A servo amplifier rides on the motor of a vacuum drive. This part is the upper half of the clamp that carries it. Lengths run forward from the amplifier's rear edge, heights from the motor's axis.

- Motor housing: 41 mm across, from 61 to 128 mm; it gives off heat.
- Behind it: encoder cap, 40.6 mm across, and leads; keep 55 mm clear across there.
- Lower clamp half: 76 mm across, four M4x25 screws from below, 57.6 mm apart, at 64.8 and 115.6 mm; their heads seat 16 mm below the axis.
- Amplifier: 0.25 kg, 124 × 84 mm, underside 32 mm above the axis; two M3 screws at 4 and 120 mm, 14.3 mm to one side. Plugs are pulled at the opposite edge.
- Clean room air; 200 a year.

The saddle is milled from 6061 flat bar: parting face, top flat and threads while the bar is square, then the round section from both ends. Aluminium also spreads the motor's heat.

It follows the lower half's 76 mm outside over 125 mm of length. The front 67 mm are bored 41 mm to grip the motor; the rear 58 mm are bored 60 mm for encoder and leads. The parting face lies 1.5 mm above the axis, so a gap stays open and the screws' force goes into the grip. The M4 threads are 10 mm deep, of which the screws use 7.5 mm.

A flat at 32 mm height cuts the round and is 41 mm wide. It reaches 6 mm beyond the amplifier's screws, and this short lever has to resist an upward pull at the plugs: a weak spot I accept. Above the rear room only 2 mm of wall is left at the middle. At the rear screw it is 5.6 mm, so that thread goes right through.

The part in build123d (millimetres):

```python
"""Amplifier saddle."""

import math
from build123d import *

MOTOR_D = 41
COVER_D, COVER_REAR, COVER_LONG, CLAMP_GAP = 76, -250, 125, 3
COVER_ROOM_D, COVER_ROOM = 60, 58
CLAMP_SPREAD = 57.6
CLAMP_SCREW_Z = (64.8, 115.6)
CLAMP_THREAD = 10
SADDLE_FLAT, MOUNT_THREAD = 32, 7  # the flat reaches 6 beyond the amplifier's screws
CLAMP_OUTSIDE = [(COVER_D, 0, 0.4), (COVER_D, COVER_LONG, 0.4)]
CLAMP_INSIDE = [(COVER_ROOM_D, 0, 0.4), (COVER_ROOM_D, COVER_ROOM), (MOTOR_D, COVER_ROOM), (MOTOR_D, COVER_LONG, 0.4)]
AMP_AT = -188
MOUNT_X = 58
SLOT_Y = (-14.3, 36.7)
LOW = (Align.CENTER, Align.CENTER, Align.MIN)
HIGH = (Align.CENTER, Align.CENTER, Align.MAX)


def polar(r, angle):
    return r * math.cos(math.radians(angle)), r * math.sin(math.radians(angle))


def radial(angle, r, z, offset=0):
    """A plane that faces outward at that angle, r from the axis; its x runs along the axis."""
    out, across = Vector(*polar(1, angle)), Vector(*polar(1, angle + 90))
    return Plane(out * r + across * offset + Vector(0, 0, z), x_dir=(0, 0, 1), z_dir=out)


def chamfered(corners):
    """For each corner of a closed turned outline, its one or two points (diameter, z)."""
    spots = [Vector(d / 2, z) for d, z, *_ in corners]
    points = []
    for k, (here, corner) in enumerate(zip(spots, corners)):
        beside = (spots[k - 1], spots[(k + 1) % len(spots)])
        ends = [here + (other - here).normalized() * corner[2] for other in beside] if len(corner) > 2 else [here]
        points.append([(2 * end.X, end.Y) for end in ends])
    return points


def closed(outside, bore=()):
    """The corners all round a half section; a blind or missing bore closes on the axis."""
    bore = list(bore) or [(0, outside[0][1]), (0, outside[-1][1])]
    before = [(0, outside[0][1]), (0, bore[0][1])] if bore[0][1] > outside[0][1] else []
    after = [(0, bore[-1][1]), (0, outside[-1][1])] if bore[-1][1] < outside[-1][1] else []
    return list(outside) + (before + bore + after)[::-1]


def half_section(outside, bore=()):
    with BuildSketch(Plane.XZ) as section:
        Polygon(*[(d / 2, z) for pair in chamfered(closed(outside, bore)) for d, z in pair], align=None)
    return section.sketch


CLAMP_SCREWS = [(side * CLAMP_SPREAD / 2, z) for z in CLAMP_SCREW_Z for side in (-1, 1)]
MOUNT_SCREWS = [(SLOT_Y[0], AMP_AT + side * MOUNT_X - COVER_REAR) for side in (-1, 1)]

with BuildPart() as saddle:
    revolve(half_section(CLAMP_OUTSIDE, CLAMP_INSIDE), axis=Axis.Z)
    split(bisect_by=Plane.ZX.offset(CLAMP_GAP / 2))
    split(bisect_by=Plane.ZX.offset(SADDLE_FLAT), keep=Keep.BOTTOM)
    with Locations(*[radial(90, CLAMP_GAP / 2, z, x) for x, z in CLAMP_SCREWS]):
        Cylinder(4 / 2, CLAMP_THREAD, align=LOW, mode=Mode.SUBTRACT)
    with Locations(radial(90, SADDLE_FLAT, MOUNT_SCREWS[0][1], -SLOT_Y[0])):  # through into the cable room
        Cylinder(3 / 2, 2 * MOUNT_THREAD, align=HIGH, mode=Mode.SUBTRACT)
    with Locations(radial(90, SADDLE_FLAT, MOUNT_SCREWS[1][1], -SLOT_Y[0])):
        Cylinder(3 / 2, MOUNT_THREAD, align=HIGH, mode=Mode.SUBTRACT)

result = saddle.part
```
